A lever and its water cylinder sit between two cradle halves on a toy's deck. This half is the right one, for the control that tilts the basket. Datum: the deck's top under the slew axis; x rearward, y right from the lever's middle.

- Cylinder: 4 mm trunnion at x 35.5, z 9.5, from y 10.8 to 12.8.
- Lever: half width 5.5, pivot at x 80, z 4. Its 4 mm stop pin, 16.2 mm above the pivot, reaches y 7.6. It must swing from 26.3 to 6.4 degrees forward of upright, and 0.3 mm further at each end to make up for play.
- Left half: pegs 3 mm long, 3.6 across at the pivot from y 5.7, and 2.6 across at x 35, z 3 from y 0.
- Deck: slot 10 × 1.4, 3 deep, at x 62, y 11.7; the two other controls have theirs at x 57. Slots 6.2 long at x 38 and 86, y 10.3 to 12.15, catch under the outer edge 5.3 down.

A thumb puts 70 N on the stop pin. Room: x 29 to 92, y to 15. 50,000 a year.

The cylinder is wide and the lever narrow, so this half steps. Beside the cylinder it is a plate from y 11 to 12.4 with a 4.3 mm hole for the trunnion. Behind x 68 it steps in to a wall at y 5.7, which leaves the lever 0.2 mm.

That wall stops the lever. It is 1.6 mm thick and has a curved slot 4.6 mm wide, centred on the pin's two end positions. The 4 mm pin therefore travels 0.3 mm beyond each of them, as asked. The 70 N presses on about 4 × 1.6 mm, or 11 MPa, which ABS carries.

A boss behind the wall takes the pivot's peg in a hexagonal hole, so the axle is held on both sides of the lever. Another socket takes the peg near the cylinder.

The tab at x 62 keeps this cradle out of the other controls' places, and two hooks hold it down. It is injection moulded in one piece.

CAD program (CadQuery, mm):

```python
"""Basket cradle right. The deck's top lies at z = 60 here, so each z is 60 more than in the brief."""

import math
import cadquery as cq

WALL = 1.4
FIT_DRAFT = 0.6  # axles, bores and long posts
LEAD = 0.3  # lead-in chamfers
PLAY = 0.2  # at each side of a fork, and under a barb
RUN = 0.3  # on a running diameter
TIGHT = 0.08  # interference of tabs in their slots and of round pegs in hexagonal holes
PEG, PEG_LEN, BOSS = 2.6, 3.0, 4.8
WIDE_TAB, TAB_LEN = 10.0, 3.0
MAIN_PIN = 4.0
SNAP_LEN, SNAP_T, SNAP_HEAD = 5.5, 1.05, 1.2  # the kit's snap hook, strained 2.1% on its way in
BARB = 0.5
AXLE_STEP = 0.4
DECK_Z = (54.0, 60.0)
FLOOR = DECK_Z[1]
HOOD_Z = 87.0
BORE = 10.0
MASTER_BORE = 15.0
SHORT_STROKE = 12.6
SPARE = 0.4  # a lever meets its stop while the pistons are so far from the caps and from the master's floor
MASTER_CLOSED = 38.0
LEVER_PIVOT = (80.0, 64.0)
LEVER_CRANK = (-2.5, 16.0)
LEVER_Y = 5.5
MASTER_BASE, CRADLE_Y, CRADLE_SOLE = (35.5, 69.5), 12.4, 2.0
CRADLE_X, CRADLE_NOSE = (31.2, 68.0, 91.3), 74.0  # front, the step in to the lever, rear; height at the front
QUADRANT_R, QUADRANT_T = 21.5, 1.6  # the wall with the slot that stops the lever
CRADLE_PEG, CRADLE_SNAPS, CRADLE_SNAP_W = (35.0, 63.0), (38.0, 86.0), 6.0
CRADLE_TAB_X = 62.0  # the basket's cradle fits only its own place

CRANK_R = math.hypot(*LEVER_CRANK)
QUADRANT_Y = LEVER_Y + PLAY
AREAS = (MASTER_BORE / BORE) ** 2

(front, step, rear), root = CRADLE_X, CRADLE_Y - WALL


def side(y):
    """The plane at y, drawn in x and z; its normal points to the middle."""
    return cq.Workplane("XZ", origin=(0, y, 0))


def slope(depth, angle=FIT_DRAFT):
    return depth * math.tan(math.radians(angle))


def span(y, x0, x1, z0, z1):
    """A rectangle between those bounds, on the plane at y."""
    return side(y).center((x0 + x1) / 2, (z0 + z1) / 2).rect(x1 - x0, z1 - z0)


def slab(x0, x1, z0, z1):
    """A block as deep as the cradle; its sides lean in from the plate toward the middle."""
    inner = span(root, x0, x1, z0, z1).extrude(root - QUADRANT_Y, taper=FIT_DRAFT)
    return inner.union(span(root, x0, x1, z0, z1).extrude(-WALL))


def turned(spot, profile):
    """Revolves a profile of (diameter, y) about the line along y through the spot."""
    points = [(0, profile[0][1]), *((d / 2, y) for d, y in profile), (0, profile[-1][1])]
    return cq.Workplane("XY", origin=(spot[0], 0, spot[1])).polyline(points).close().revolve(360, (0, 0), (0, 1))


def peg_hole(spot, start, d=PEG):
    """Hexagonal hole with a lead-in; the flats grip a round peg of diameter d and yield without splitting the boss."""
    across = d - TIGHT
    radius = across / math.sqrt(3)
    corners = [(radius * math.cos(k * math.tau / 6), radius * math.sin(k * math.tau / 6)) for k in range(6)]
    hole = side(start).center(*spot).polyline(corners).close().extrude(-PEG_LEN)
    return hole.union(turned(spot, [(across + 2 * LEAD, start), (across - PLAY, start + LEAD + PLAY / 2)]))


def crank_lean(out):
    """How far a lever's crank leans rearward when its master stands so far out from the front stop."""
    x, z = MASTER_BASE[0] - LEVER_PIVOT[0], MASTER_BASE[1] - LEVER_PIVOT[1]
    length = math.hypot(x, z)
    apart = math.acos((length**2 + CRANK_R**2 - (MASTER_CLOSED + SPARE + out) ** 2) / (2 * length * CRANK_R))
    return math.degrees(math.atan2(x, z) + apart)


def around_pivot(radius, angle):
    a = math.radians(angle)
    return LEVER_PIVOT[0] + radius * math.cos(a), LEVER_PIVOT[1] + radius * math.sin(a)


# A plate beside the master that steps in to a quadrant beside the lever
disc = turned(
    LEVER_PIVOT,
    [
        (2 * (QUADRANT_R - slope(root - QUADRANT_Y)), QUADRANT_Y),
        (2 * QUADRANT_R, root),
        (2 * QUADRANT_R, CRADLE_Y),
    ],
)
plate = (
    side(root)
    .polyline(
        [
            (front, FLOOR),
            (step, FLOOR),
            (step, CRADLE_NOSE - 3),
            (MASTER_BASE[0] + 4, CRADLE_NOSE),
            (front + 2, CRADLE_NOSE),
            (front, CRADLE_NOSE - 2),
        ]
    )
    .close()
    .extrude(-WALL)
)
cradle = (
    slab(step, rear, FLOOR, HOOD_Z)
    .intersect(disc)
    .union(slab(front, rear, FLOOR, FLOOR + CRADLE_SOLE))
    .union(plate)
)

# The recess outside the quadrant widens outward
depth = CRADLE_Y - QUADRANT_Y - QUADRANT_T
wider = slope(depth)
recess = span(
    CRADLE_Y, step + WALL - wider, rear + 1 + wider, FLOOR + CRADLE_SOLE - wider, HOOD_Z + wider
).extrude(depth, taper=FIT_DRAFT)
cradle = cradle.cut(recess)

# The ends of the slot stop the lever after the slave's stroke
first, last = (90 - crank_lean(out) for out in (0, SHORT_STROKE / AREAS))
middle = (first + last) / 2
half = MAIN_PIN / 2 + RUN
first_x, first_z = around_pivot(CRANK_R, first)
last_x, last_z = around_pivot(CRANK_R, last)
first_tip = (first_x - half * math.sin(math.radians(first)), first_z + half * math.cos(math.radians(first)))
last_tip = (last_x + half * math.sin(math.radians(last)), last_z - half * math.cos(math.radians(last)))
slot = (
    side(QUADRANT_Y)
    .moveTo(*around_pivot(CRANK_R - half, last))
    .threePointArc(around_pivot(CRANK_R - half, middle), around_pivot(CRANK_R - half, first))
    .threePointArc(first_tip, around_pivot(CRANK_R + half, first))
    .threePointArc(around_pivot(CRANK_R + half, middle), around_pivot(CRANK_R + half, last))
    .threePointArc(last_tip, around_pivot(CRANK_R - half, last))
    .close()
    .extrude(-QUADRANT_T)
)
cradle = cradle.cut(slot)

# Bore for the master's trunnion
cradle = cradle.cut(
    turned(
        MASTER_BASE,
        [(MAIN_PIN + RUN + 2 * LEAD, root), (MAIN_PIN + RUN, root + LEAD), (MAIN_PIN + RUN, CRADLE_Y)],
    )
)

# Flat tab with cut corners
half_tab = WIDE_TAB / 2
tab = (
    side(root)
    .center(CRADLE_TAB_X, FLOOR)
    .polyline(
        [
            (-half_tab, LEAD),
            (-half_tab, LEAD - TAB_LEN),
            (LEAD - half_tab, -TAB_LEN),
            (half_tab - LEAD, -TAB_LEN),
            (half_tab, LEAD - TAB_LEN),
            (half_tab, LEAD),
        ]
    )
    .close()
    .extrude(-WALL)
)
cradle = cradle.union(tab)

# Snap hooks with a ramp and a square catch
end = SNAP_LEN + SNAP_HEAD
section = [
    (-SNAP_T, 0),
    (0, 0),
    (0, -SNAP_LEN),
    (BARB, -SNAP_LEN),
    (BARB, -SNAP_LEN - PLAY),
    (0, -end),
    (-SNAP_T, -end),
]
for x in CRADLE_SNAPS:
    hook = (
        cq.Workplane("YZ", origin=(x, root + SNAP_T, FLOOR))
        .polyline(section)
        .close()
        .extrude(CRADLE_SNAP_W / 2, both=True)
    )
    cradle = cradle.union(hook)

# Socket for the peg, cored out beyond its hole
wide = PEG - TIGHT - PLAY
cradle = (
    cradle.union(turned(CRADLE_PEG, [(BOSS, 0), (BOSS + 2 * slope(root), root)]))
    .cut(peg_hole(CRADLE_PEG, 0))
    .cut(turned(CRADLE_PEG, [(wide, PEG_LEN), (wide - 2 * slope(root - PEG_LEN), root)]))
)

# Boss for the end of the lever's axle
axle = MAIN_PIN - AXLE_STEP
axle_boss = axle + BOSS - PEG
cradle = cradle.union(
    turned(
        LEVER_PIVOT,
        [
            (axle_boss + 2 * slope(PEG_LEN - QUADRANT_T), QUADRANT_Y + QUADRANT_T),
            (axle_boss, QUADRANT_Y + PEG_LEN),
        ],
    )
).cut(peg_hole(LEVER_PIVOT, QUADRANT_Y, axle))

result = cradle
```
